This is the running surface of a small mower's front swivel wheel. The axle runs 40 mm above the lawn. It goes on a polypropylene core whose rim, measured from the wheel's middle plane, is 29 mm wide, 68 mm across at the middle and 67.6 mm at its edges, and 2.4 mm thick there. A ring 1 mm high and 2.4 mm wide stands round the rim's middle. The fork leaves 45 mm between its legs and 44 mm from axle to crown. The wheel carries up to 40 N, swivels on the spot as the mower turns, and should neither scuff the grass nor rattle on paving. It stays outdoors all season. The number is 20,000 a year.

The axle height fixes the radius at 40 mm, which leaves at least 4 mm to the fork's crown. The tyre is 33 mm wide, with 6 mm to each leg, to spread the load on soft ground.

Its surface is crowned: the radius falls by 3.5 mm from the middle to the edges. On a hard surface it then turns on a narrow patch, and on grass its edges don't dig in while the wheel swivels.

TPE is soft enough for paving, and a grade made for it bonds to polypropylene, so I mould it straight over the core. It doesn't rely on the bond alone. A groove in the bore fills round the core's ring, and lips 2 mm thick fold in over both edges of the rim, so the tyre can't slide off sideways. It is 6 mm thick at the middle, or 5 mm over the ring.

CAD program (FreeCAD, mm):

```python
"""Caster tyre."""

import FreeCAD as App
import Part
from FreeCAD import Vector

CASTER_R = 40
CASTER_WIDE = 33
CORE_RIB = 1


def mirrored(half):
    return half + [(x, -z) for x, z in reversed(half)]


CORE_R = CASTER_R - 6
CORE_HALF = CASTER_WIDE / 2 - 2

half = CASTER_WIDE / 2
seat = [(CORE_R + CORE_RIB, 1.2), (CORE_R, 1.3), (CORE_R - 0.2, CORE_HALF), (CORE_R - 2, CORE_HALF), (CORE_R - 1.9, half), (CASTER_R - 3.5, half)]
inside = Part.makePolygon([Vector(x, 0, z) for x, z in mirrored(seat[::-1])])
tread = Part.Arc(
    Vector(CASTER_R - 3.5, 0, -half),
    Vector(CASTER_R, 0, 0),
    Vector(CASTER_R - 3.5, 0, half),
).toShape()
profile = Part.Face(Part.Wire(inside.Edges + [tread]))
tyre = profile.revolve(Vector(0, 0, 0), Vector(0, 0, 1), 360)

result = tyre
Part.show(result)
```
